Inside our robot's base, seven lines come from below and rise through a steel sleeve on its turning axis. The turret turns ±150° and twists them. Your part holds their lower ends still and apart, at the foot of the sleeve.

The lines measure Ø16, 16, 12, 10, 8, 8 and 8. They arrive as a finished harness with its plugs on, so they can't be threaded through a closed hole. They must leave upward with their outer sides on a Ø56 circle, because a cable tie goes round them there.

The sleeve's bore is Ø60 and opens in a flat cast face that looks down. That face has two M5 threads at 42 mm radius, 77° to either side of a reference line. Keep inside Ø115, because an earth terminal sits beyond it. The lines are greased. Needed: 400 a year.

Because the plugs are already on, each line needs a slot that is open at the side. The disc is turned from acetal bar, which grease doesn't harm and which is kind to cable jackets. It is then drilled and slotted on the mill.

A Ø96 flange, 5 mm thick, lies against the cast face on two screws. They also stop the twisting lines from turning the disc. Above it a Ø59.2 spigot stands 16 mm up into the Ø60 sleeve. Once the disc is in place, the sleeve's wall closes the slots there, and no line can slip out.

Each slot is 0.5 mm wider than its line. The centre of its round inner end sits so that the line's outer side falls on the Ø56 circle: 20 mm from the axis for the Ø16 cables, 24 mm for the Ø8 ones. The slots are spread round the disc with the two screws between them.

The part in CadQuery (millimetres):

```python
"""Cable disc. z = 0 is the flange's underside, so the cast face lies at z = 5; +x is the reference line between the two screws."""

import math
import cadquery as cq

STOCK = 3  # how far the holes' cutting solids stand out of the face
LEAD = 0.5  # lead-in chamfers
CLEAR = {5: 5.5}  # ISO 273, medium


def polar(radius, angles):
    return [(radius * math.cos(math.radians(a)), radius * math.sin(math.radians(a))) for a in angles]


SLEEVE_BORE = 60
DISC_POINTS = polar(42, (77, -77))
CABLE_DISC, BUNDLE_D = (96, 5, 16), 56  # flange, its thickness, spigot
TRUNKS = [(10, 10), (8, 55), (8, 100), (12, 150), (8, 197), (16, 250), (16, 315)]  # diameter and angle in the disc: arm signal, air, J1 signal, J1 power, J2 signal, J2 power, arm power

height = sum(CABLE_DISC[1:])

flange = cq.Workplane("XY").circle(CABLE_DISC[0] / 2).extrude(CABLE_DISC[1]).edges("%CIRCLE").chamfer(LEAD)
spigot = cq.Workplane("XY").circle(SLEEVE_BORE / 2 - 0.4).extrude(height).faces(">Z").edges().chamfer(LEAD)
piece = flange.union(spigot)

# screw holes
piece = piece.cut(
    cq.Workplane("XY", origin=(0, 0, -STOCK))
    .pushPoints(DISC_POINTS)
    .circle(CLEAR[5] / 2)
    .extrude(CABLE_DISC[1] + 2 * STOCK)
)

# the cables go in from the side, plugs on
for d, angle in TRUNKS:
    start, end = (BUNDLE_D - d) / 2, CABLE_DISC[0] / 2 + 1
    width = d + 0.5
    cable_slot = (
        cq.Workplane("XY", origin=(0, 0, -STOCK))
        .pushPoints(polar((start + end) / 2, [angle]))
        .slot2D(end - start + width, width, angle)
        .extrude(height + 2 * STOCK)
    )
    piece = piece.cut(cable_slot)

result = piece
```
